Design the upper line connection of a 126 kV outdoor circuit breaker pole, which takes 3150 A continuously and 40 kA for 3 s from the pole's flat top flange. The flange is 390 mm in diameter; from its centre, a cap of 210 mm diameter stands in the middle, two M16 flange bolts lie at ±65 mm across and 157 mm out, and two M12 threads at ±112 mm across and 103 mm out. The next two flange bolts, at ±157 mm across and 65 mm out, have 30 mm washers on the flange and must stay clear of the terminal. The line's clamp is 150 mm square with nine 18 mm holes on a 50 mm grid, may grip from above and below, and pulls with 1250 N outward, 750 N sideways and 1000 N up or down. Yearly need: 900.

Current and clamp both want a flat, broad plate, so the terminal is one piece of 20 mm 6061-T6. It is cut from plate, drilled, milled round and tinned for its bolted joints.

It reaches 360 mm from the pole's centre. The clamp's 150 mm then begin 15 mm outside the flange, and both faces are free. The plate narrows from 314 mm at the flange to 156 mm at the tip, just wider than the clamp. At the innermost row of holes (228 - 54) × 20 = 3480 mm² remain: 0.9 A/mm² in service.

A round cut-out of 218 mm clears the cap by 4 mm and leaves two arms that reach the M12 threads. The arms end 84 mm out from the centre, 6 mm clear of the next flange bolts' washers. Four bolts thus press the plate onto the flange. An upward pull of 1000 N, 128 mm outside the M16 bolts, bends the (272 - 36) × 20 mm there with only 8 MPa.

Outer edges are rounded to 3 mm against corona. The pad's holes are countersunk 0.5 mm, so that no burr lifts the clamp.

The model, in build123d:

```python
"""Top terminal."""

import math
from build123d import *

def polar(radius, angle, about=(0, 0)):
    return (about[0] + radius * math.cos(math.radians(angle)), about[1] + radius * math.sin(math.radians(angle)))


def bolt_circle(diameter, count, start=0, about=(0, 0)):
    return [polar(diameter / 2, start + 360 * k / count, about) for k in range(count)]


def grid(xs, ys):
    return [(x, y) for x in xs for y in ys]


FLANGE_BOLTS = bolt_circle(340, 8, 22.5)
LIVE_EDGE = 3  # rounds the terminals against corona
TERMINAL_SINK = 0.5
TERMINAL_T, TERMINAL_GRID, TERMINAL_EDGE, TERMINAL_HOLE = 20, 50, 25, 18  # nine-hole line terminal pad
TOP_TERMINAL_TIP, TOP_TERMINAL_REACH = 156, 360
TOP_TERMINAL_SCREWS = grid((-112, 112), (-103,))
TERMINAL_FLANGE_BOLTS = FLANGE_BOLTS[5:7]
CAP_D = 210
CLEARANCE = {4: 4.5, 5: 5.5, 6: 6.6, 8: 9, 10: 11, 12: 13.5, 16: 17.5}  # ISO 273, medium
UP = (Align.CENTER, Align.CENTER, Align.MIN)
MIDDLE = ((0, 0),)


def outline(*corners, on=Plane.XY):
    """A closed sketch through corners (x, y), or (x, y, radius) where one is rounded."""
    spots, turns = [Vector(c[0], c[1]) for c in corners], []
    for k, corner in enumerate(corners):
        here = spots[k]
        if len(corner) == 2:
            turns.append([here])
            continue
        back, ahead = (spots[k - 1] - here).normalized(), (spots[(k + 1) % len(spots)] - here).normalized()
        half, radius = math.acos(back.dot(ahead)) / 2, corner[2]
        reach = radius / math.tan(half)
        turns.append([here + back * reach, here + (back + ahead).normalized() * (radius / math.sin(half) - radius), here + ahead * reach])
    return joined(turns, on)


def joined(turns, on=Plane.XY):
    """A closed sketch of points and three-point arcs, with straight lines between them."""
    with BuildSketch(on) as sketch:
        with BuildLine():
            for k, turn in enumerate(turns):
                if (Vector(turns[k - 1][-1]) - Vector(turn[0])).length > 1e-6:
                    Line(turns[k - 1][-1], turn[0])
                if len(turn) == 3:
                    ThreePointArc(*turn)
        make_face()
    return sketch.sketch


def boss(diameter, start, end, at=MIDDLE, on=Plane.XY, mode=Mode.ADD):
    """Rounds on the piece that is being built, from start to end along the normal of a plane."""
    with Locations(*[on.location * Pos(x, y, min(start, end)) for x, y in at]):
        Cylinder(diameter / 2, abs(end - start), align=UP, mode=mode)


def bore(diameter, start, end, at=MIDDLE, on=Plane.XY):
    boss(diameter, start, end, at, on, Mode.SUBTRACT)


def pad_holes(reach):
    return grid((-TERMINAL_GRID, 0, TERMINAL_GRID), [TERMINAL_EDGE - reach + k * TERMINAL_GRID for k in range(3)])


def countersunk_pad_holes(pad, reach):
    bore(TERMINAL_HOLE, 0, TERMINAL_T, pad_holes(reach))
    chamfer(pad.edges(Select.LAST).filter_by(GeomType.CIRCLE), TERMINAL_SINK)


tip = TOP_TERMINAL_TIP / 2
with BuildPart() as pad:
    extrude(outline((-157, -84, 8), (-tip, -TOP_TERMINAL_REACH, 8), (tip, -TOP_TERMINAL_REACH, 8), (157, -84, 8)), TERMINAL_T)
    bore(CAP_D + 8, 0, TERMINAL_T)
    fillet(pad.edges().filter_by(Axis.Z).sort_by_distance((0, 0, 0))[:2], 8)
    fillet(pad.edges().filter_by(Plane.XY), LIVE_EDGE)
    countersunk_pad_holes(pad, TOP_TERMINAL_REACH)
    bore(TERMINAL_HOLE, 0, TERMINAL_T, TERMINAL_FLANGE_BOLTS)
    bore(CLEARANCE[12], 0, TERMINAL_T, TOP_TERMINAL_SCREWS)

result = pad.part
```
